A brushed motor turns the brush roller of a robot vacuum through a gear train, and this pinion sits on its shaft. The shaft is 2.3 mm across, knurled, and ends 7.3 mm from the motor's face (z = 0). A nylon wheel with 42 teeth of module 0.6, at z = 2.2 to 7.0 and 16.2 mm away, must be driven at 12:42; its 20 degree teeth are shifted by -0.3 module. The pinion is on the shaft before the motor is fitted, so it has to pass a 10.2 mm hole in the gear case. It runs at 9,500 rpm in grease and carries up to 0.019 N m. We need 20,000 a year.

At 9,500 rpm the pitch line moves at 3.6 m/s, so noise and wear count for more than strength. Acetal against the nylon wheel runs quietly and needs little grease. The tooth force is 0.019 N m / 3.6 mm = 5 N, only some 6 MPa at the root.

Twelve teeth would be undercut at the standard depth, so they are shifted outward by 0.3 module to match the wheel's shift. This also leaves 1.9 mm of material between the root and the bore. The tip diameter of 8.8 mm passes the case's hole.

The bore is 2.26 mm for the 2.3 mm shaft, a light press whose grip comes from the knurl biting into the plastic. A lead-in starts the shaft straight. The face is 4.6 mm long, from z = 2.2 to 6.8, and stays within the wheel's width.

The part in OpenSCAD (millimetres):

```openscad
// Roller pinion.

$fn = 96;

LEAD_IN = 0.3;
ROLLER_STAGE = [0.6, 12];  // module, teeth
SHIFT = 0.3;
BACKLASH = 0.12;
GEAR_Z = [2.2, 7.0, 7.8, 12.8];  // the two planes of teeth
ROLLER_SHAFT_D = 2.3;
FLANK_STEPS = 12;

function polar(r, a) = r * [cos(a), sin(a)];

// Involute function, in degrees.
function inv(a) = tan(a) * 180 / PI - a;

// Centre of the circle through three points.
function arc_centre(a, b, c) =
    let (u = b - a, v = c - a)
    a + [v.y * (u * u) - u.y * (v * v), u.x * (v * v) - v.x * (u * u)] / (2 * cross(u, v));

// Points of the arc from a through b to c, less than half a turn.
function arc(a, b, c) =
    let (
        o = arc_centre(a, b, c),
        p = a - o,
        q = c - o,
        sweep = atan2(cross(p, q), p * q)
    )
    [for (i = [0 : FLANK_STEPS])
        let (t = sweep * i / FLANK_STEPS)
        o + [p.x * cos(t) - p.y * sin(t), p.x * sin(t) + p.y * cos(t)]];

// A hole with a lead-in at its mouth, going up.
module bore(d, mouth, end) {
    rotate_extrude()
        polygon([
            [0, mouth - LEAD_IN],
            [d / 2 + 2 * LEAD_IN, mouth - LEAD_IN],
            [d / 2, mouth + LEAD_IN],
            [d / 2, end],
            [0, end]
        ]);
}

// Involute teeth of 20 degrees; a tooth points along +x.
module teeth(m, count, z0, z1, shift) {
    pitch = m * count / 2;
    base = pitch * cos(20);
    root = pitch - m * (1.25 - shift);
    tip = pitch + m * (1 + shift);
    thick = m * (PI / 2 + 2 * shift * tan(20)) - BACKLASH / 2;
    start = max(base, root);
    mid = (start + tip) / 2;

    function half(r) =
        thick / (2 * pitch) * 180 / PI + inv(20) - inv(acos(min(base / r, 1)));
    function at(r, middle, side) = polar(r, middle + side * half(r));

    translate([0, 0, z0])
        linear_extrude(height = z1 - z0)
            polygon([
                for (k = [0 : count - 1])
                    let (a = 360 / count * k)
                    each concat(
                        start > root ? [at(root, a, -1)] : [],
                        arc(at(start, a, -1), at(mid, a, -1), at(tip, a, -1)),
                        arc(at(tip, a, 1), at(mid, a, 1), at(start, a, 1)),
                        start > root ? [at(root, a, 1)] : []
                    )
            ]);
}

difference() {
    teeth(ROLLER_STAGE[0], ROLLER_STAGE[1], GEAR_Z[0], GEAR_Z[1] - 0.2, SHIFT);
    bore(ROLLER_SHAFT_D - 0.04, GEAR_Z[0], GEAR_Z[3]);
}
```
